The base of a three-pole, 600 V, 30 A knife switch carries its contacts and its rotor on an earthed steel panel. Measured from the middle of the rotor's axis, which lies 30 mm in front of the panel, the poles are 30 mm apart; the contacts' feet lie 10 mm above the panel, centred 44 mm below and 18 mm above the axis, with M4 terminal screws 14 mm farther out; panel screws are at 52 mm to each side, 62 mm below and 32 mm above, and an arc hood rests 67.5 mm above the panel, screwed at 51 mm to each side, 18 mm above and below. Plates on the rotor's ends turn 58.3 mm from the middle, cable grommets begin 86 mm below, a spring pulls the 14 mm rotor toward the panel with up to 230 N, 73 mm left of the middle, and the lower terminals, fed from below, stay live when off; 1,500 a year.

Everything live must stand on insulation that resists arcs and heat, so the base is compression moulded in BMC, a glass-filled polyester. Its back is flat for the parting face, and all walls taper.

Four barriers, 4 mm thick and 30 mm high, separate the poles and carry the rotor in half-round seats of 7.2 mm radius. The seats can be open in front because the spring pulls the rotor into them. It pulls outside the last seat, though, so the far end lifts with 230 x 28 / 90 = 72 N. The hood has to close the seats, and four tall posts carry it.

The contact pads are 10 mm high. Holes 7.5 mm deep for threaded inserts leave 2.5 mm of solid BMC over the panel. A 3 mm peg keeps each contact from turning on its screw.

A wall across the lower end shields the live terminals. Its lead slots are 6.5 mm wide, too narrow for a finger. The 114 mm width leaves 1.3 mm to each end plate.

CAD program (CadQuery, mm):

```python
"""Switch base."""

from math import radians, tan
import cadquery as cq

PLAY = 0.2
DRAFT, PIN_DRAFT, FLOOR = 0.75, 0.55, 4
M4_CLEAR = 4.5
INSERT_L = 7
INSERT_HOLE = 5.3
PEG_D = 3
PAN_Y = 96
AXIS = (66, 141)
POLES = (-30, 0, 30)
BARRIERS = (-45, -15, 15, 45)
ROTOR_H = PAN_Y - AXIS[0]
ROTOR_D = 14
PAD = 10
CONTACT_T = 0.8
CONTACT_REACH = 14
LINE_Y, LOAD_Y, SWITCH_FROM, SWITCH_TO = -44, 18, -84, 42
SWITCH_SCREWS = [(x, y) for x in (-52, 52) for y in (-62, 32)]
HOOD_H = 67.5
HOOD_SCREWS = [(x, y) for x in (-51, 51) for y in (-18, 18)]
LEAD_SLOT = 6.5
SWITCH_CONTACTS = [(x, y, side) for y, side in ((LINE_Y, -1), (LOAD_Y, 1)) for x in POLES]


def bores(d, depth, places, top):
    """Holes down from each place at height top."""
    return cq.Workplane("XY", origin=(0, 0, top)).pushPoints(places).circle(d / 2).extrude(-depth)


def cored(d, depth, places, top):
    """Moulded holes down from each place, of diameter d at half their depth."""
    flare = depth / 2 * tan(radians(PIN_DRAFT))
    pin = cq.Solid.makeCone(d / 2 - flare, d / 2 + flare, depth)
    return cq.Workplane("XY").newObject([pin.moved(cq.Location((x, y, top - depth))) for x, y in places])


def block(size, places, top, foot=0, draft=DRAFT):
    """Drafted ribs and pads, or pockets that open toward the top."""
    return (
        cq.Workplane("XY", origin=(0, 0, foot))
        .pushPoints(places)
        .rect(*size)
        .extrude(top - foot, taper=draft)
    )


length, middle = SWITCH_TO - SWITCH_FROM, (SWITCH_TO + SWITCH_FROM) / 2
base = (
    block((114, length), [(0, middle)], FLOOR)
    .union(block((4, length), [(x, middle) for x in BARRIERS], ROTOR_H))
    .union(block((90, 3.5), [(0, SWITCH_FROM + 1.75)], ROTOR_H))  # with the hood, it shields the line terminals
    .cut(block((LEAD_SLOT, 8), [(x, SWITCH_FROM + 1.75) for x in POLES], ROTOR_H, PAD - 3, -DRAFT))
    .union(block((9.5, 9.5), HOOD_SCREWS, HOOD_H))
    .union(block((6, 6), [(x * 0.92, y) for x, y in HOOD_SCREWS], ROTOR_H - 2))
)

# A pad with a peg and an insert hole under each spring clip
pads = block((12, 26), [(x, y + side * CONTACT_REACH / 2) for x, y, side in SWITCH_CONTACTS], PAD)
pegs = (
    cq.Workplane("XY", origin=(0, 0, PAD))
    .pushPoints([(x, y) for x, y, side in SWITCH_CONTACTS])
    .circle(PEG_D / 2)
    .extrude(CONTACT_T)
)
inserts = [(x, y + side * CONTACT_REACH) for x, y, side in SWITCH_CONTACTS]
base = base.union(pads).union(pegs).cut(cored(INSERT_HOLE, INSERT_L + 0.5, inserts, PAD))

rotor = cq.Workplane("YZ", origin=(0, 0, ROTOR_H)).circle(ROTOR_D / 2 + PLAY).extrude(50, both=True)
base = (
    base.cut(rotor)
    .cut(bores(3, 11, HOOD_SCREWS, HOOD_H))
    .cut(cored(M4_CLEAR, FLOOR, SWITCH_SCREWS, FLOOR))
)

result = base
```
